Each side of a polisher's wet chamber has a window, and this part frames it. Left and right should use the same piece: two per machine, 40 a year.

The frame fills an opening between posts and rails that is 733 mm wide and 567 mm high, and lies against the inside of a 1.5 mm steel skin. Take the frame's centre as datum. The skin's own cut-out is 560 x 440 mm, centred 10 mm lower. M5 x 12 screws come through the skin at x = -335, 0 and 335 and at 258 mm above and below the datum. A clear pane, 558 x 438 x 3 mm, is glued in from the chamber side and should end flush.

On the chamber side a switch holder goes at one upper end, and on one machine side a small shelf at the other. Each needs two M4 threads, 20 mm apart, centred at x = ±340 mm and 216 mm up. Slurry mist and rinse water wet that face.

In this mist painted steel would rust at its threads. PVC sheet resists it, takes threads, and can be routed to shape with no tooling but the cutter.

The frame is 728 x 562 mm, which leaves 5 mm in all in each direction of the welded opening. Left open, this gap of 2 to 3 mm a side would let rinse water run behind the frame to the steel skin. Once the frame is in place, a bead of neutral silicone therefore fills the gap all round from the chamber side, struck off flush with the frame's face. The magnet that works the window's switch sits on the rear post, right over the gap, so it is stuck on only after the bead. Whoever takes the frame out first pulls off the magnet and cuts the bead, and afterwards lays a new bead and sticks on a new magnet. The frame's thickness is 20 mm. The M5 threads go 13 mm deep from the skin's side, so a 12 mm screw can't bottom, and even the tap drill stays blind. No screw hole leads water from the chamber to the steel.

The window opening is 530 x 410 mm. Round it, on the chamber side, runs a rebate 15 mm wide and 3 mm deep. The pane lies in it with 1 mm of play all round, flush with the face, so water runs off and no ledge holds slurry.

Four M4 threads, 11 mm deep, serve switch holder and shelf. They are placed alike at both upper ends. The frame can therefore go on either side of the machine, and the shop makes a single piece.

The part in build123d (millimetres):

```python
"""Side frame."""

from functools import cache
from build123d import *

PITCH = {3: 0.5, 4: 0.7, 5: 0.8, 6: 1, 8: 1.25, 10: 1.5, 12: 1.75, 16: 2}


def grid(xs, ys):
    return [(x, y) for x in xs for y in ys]


def span(middle, size):
    return (middle - size / 2, middle + size / 2)


def shifted(points, by):
    return [(x + by[0], y + by[1]) for x, y in points]


PANE_T, PANE_LAP, PANE_R = 3, 15, 6
SIDE_W = 728
SIDE_H = 562
SIDE_T = 20
SIDE_WINDOW, SIDE_WINDOW_Z, SIDE_WINDOW_R = (530, 410), -10, 40
SIDE_HOLES, SWITCH_AT, SWITCH_HOLES = grid((-335, 0, 335), (-258, 258)), (340, 216), grid((-10, 10), (0,))
CUT = Mode.SUBTRACT


def level(axis, at):
    return {"z": Plane.XY.offset(at), "y": Plane.XZ.offset(-at), "x": Plane.YZ.offset(at)}[axis]


def raised(sketch, between, axis, mode):
    extrude(sketch, amount=(between[1] - between[0]) * (-1 if axis == "y" else 1), dir=level(axis, 0).z_dir, mode=mode)


def block(u, v, between, r=0, axis="z", mode=Mode.ADD):
    with BuildSketch(level(axis, between[0])) as s:
        with Locations((sum(u) / 2, sum(v) / 2)):
            RectangleRounded(u[1] - u[0], v[1] - v[0], r) if r else Rectangle(u[1] - u[0], v[1] - v[0])
    raised(s.sketch, between, axis, mode)


def slab(size, between, r=0, at=(0, 0), axis="z", mode=Mode.ADD):
    block(span(at[0], size[0]), span(at[1], size[1]), between, r, axis, mode)


def rounds(d, between, points=((0, 0),), axis="z", mode=Mode.ADD):
    with BuildSketch(level(axis, between[0])) as s:
        with Locations(*points):
            Circle(d / 2)
    raised(s.sketch, between, axis, mode)


def holes(d, between, points=((0, 0),), axis="z"):
    rounds(d, between, points, axis, CUT)


def tapped(d, mouth, depth, points=((0, 0),), axis="z"):
    """Blind thread, with the tap drill three pitches deeper; depth has the sign of its way."""
    holes(d, (mouth, mouth + depth), points, axis)
    holes(d - PITCH[d], (mouth, mouth + depth + 3 * PITCH[d] * depth / abs(depth)), points, axis)


def glazing(size, r, face, at=(0, 0)):
    """A window opening with the rebate for its pane."""
    slab(size, (0, face), r, at, mode=CUT)
    slab([s + 2 * PANE_LAP for s in size], (face - PANE_T, face), PANE_R + 1, at, mode=CUT)


@cache
def make_side_frame():
    """The face toward the chamber is on top. Silicone fills the gap round the frame once it is in place."""
    with BuildPart() as p:
        slab((SIDE_W, SIDE_H), (0, SIDE_T), 2)
        glazing(SIDE_WINDOW, SIDE_WINDOW_R, SIDE_T, (0, SIDE_WINDOW_Z))
        tapped(5, 0, 13, SIDE_HOLES)
        tapped(4, SIDE_T, -11, [h for side in (-1, 1) for h in shifted(SWITCH_HOLES, (side * SWITCH_AT[0], SWITCH_AT[1]))])
    return p.part


result = make_side_frame()
```
